Inside a robot's elbow, an 8 mm cable bundle runs along the forearm's roll axis and is twisted 190° each way. Something must hold its rear end still, so that the twist stays in the free length ahead.

Datum: the roll axis, and a boss face square to it that looks rearward. The face has two M4 threads, 48 mm to one side of the axis, 7 mm above and below its height. The boss ends 41 mm from the axis. Hold the bundle 35 to 40 mm ahead of the face, with its centre within 2 mm of the axis. Behind the face there are 12 mm to a cover.

Allow for a 30 N pull along the bundle. The wires have thin insulation and are tied on by hand. The room is dry. Quantity: 400 a year.

One bent strip carries the bundle from the boss to the axis. It is 2 mm DC01 sheet, laser cut, bent once and zinc plated, so it needs no tooling of its own.

The strip is 28 mm wide, which takes the two screws 14 mm apart. The foot is 48.5 mm long and lies behind the boss; with M4 heads it uses 6 of the 12 mm there. The leg is 46 mm long and points forward. The bundle lies against the leg's outer face, 1.5 mm off the roll axis.

A notch in each edge, 5 mm wide and 7 mm deep, keeps the cable tie from sliding. The notches sit 8 mm from the leg's end, which puts the tie 36 mm ahead of the boss face.

The 30 N pull bends the foot at the boss's edge: 30 × 39.5 / 18.7 mm³ = 63 MPa, well within mild steel.

With sharp edges and square corners, the leg's end would chafe the thin insulation as the bundle twists, and cut the hand that ties it. So the edges of the strip's whole outline, the notches' too, are rounded to 0.5 mm on both faces before it is bent and plated. The corners at both its ends are cut to a radius of 3 mm, and those at the notches' mouths to 1.5 mm. The screw holes are only deburred, so that the M4 heads keep their full seat.

The part in CadQuery (millimetres):

```python
"""Twist bracket. z looks forward, and the boss face is at z = 2. x runs from the leg's outer face toward the boss; the roll axis is at x = -5.5, y = 0."""

import cadquery as cq

CLEAR = {3: 3.4, 4: 4.5, 5: 5.5, 6: 6.6, 8: 9, 12: 13.5}

BRACKET_T, BRACKET_BEND, BRACKET_W = 2, 2, 28
TWIST_BRACKET = (48.5, 46)
TIE_NOTCH, TIE_END = (5, 7), 8  # a notch in each edge keeps the cable tie: width and depth; from the leg's end
BRACKET_EDGE_R, BRACKET_CORNER_R, TIE_MOUTH_R = 0.5, 3, 1.5  # spare wires and hands: edges of the outline, corners of both ends, mouths of the notches


def tie_notches(at):
    return (
        cq.Workplane("YZ")
        .pushPoints([(side * BRACKET_W / 2, at) for side in (-1, 1)])
        .rect(2 * TIE_NOTCH[1], TIE_NOTCH[0])
        .extrude(BRACKET_T)
        .edges("|X")
        .fillet(1)
    )


def angle_bracket(foot, leg):
    t, r = BRACKET_T, BRACKET_BEND

    def at_mouth(edge):
        p = edge.Center()
        return abs(p.y) > BRACKET_W / 2 - 0.01 and abs(p.x - t / 2) < 0.01 and p.z < leg - 0.01

    bracket = (
        cq.Workplane("XZ")
        .polyline([(foot, 0), (foot, t), (t, t), (t, leg), (0, leg), (0, 0)])
        .close()
        .extrude(BRACKET_W / 2, both=True)
        .edges(cq.selectors.NearestToPointSelector((t, 0, t)))
        .fillet(r)
        .edges(cq.selectors.NearestToPointSelector((0, 0, 0)))
        .fillet(r + t)
        .cut(tie_notches(leg - TIE_END))
    )
    bracket = bracket.edges().filter(at_mouth).fillet(TIE_MOUTH_R)
    bracket = bracket.edges("(|Z and >X) or (|X and >Z)").fillet(BRACKET_CORNER_R)
    bracket = bracket.edges("|Y and >Z").fillet(BRACKET_EDGE_R)  # from the leg's end it runs on round the whole outline
    return (
        bracket.copyWorkplane(cq.Workplane("XY", origin=(0, 0, t)))
        .pushPoints([(foot - 6, -7), (foot - 6, 7)])
        .hole(CLEAR[4])  # after the rounding: the holes are only deburred
    )


result = angle_bracket(*TWIST_BRACKET)
```
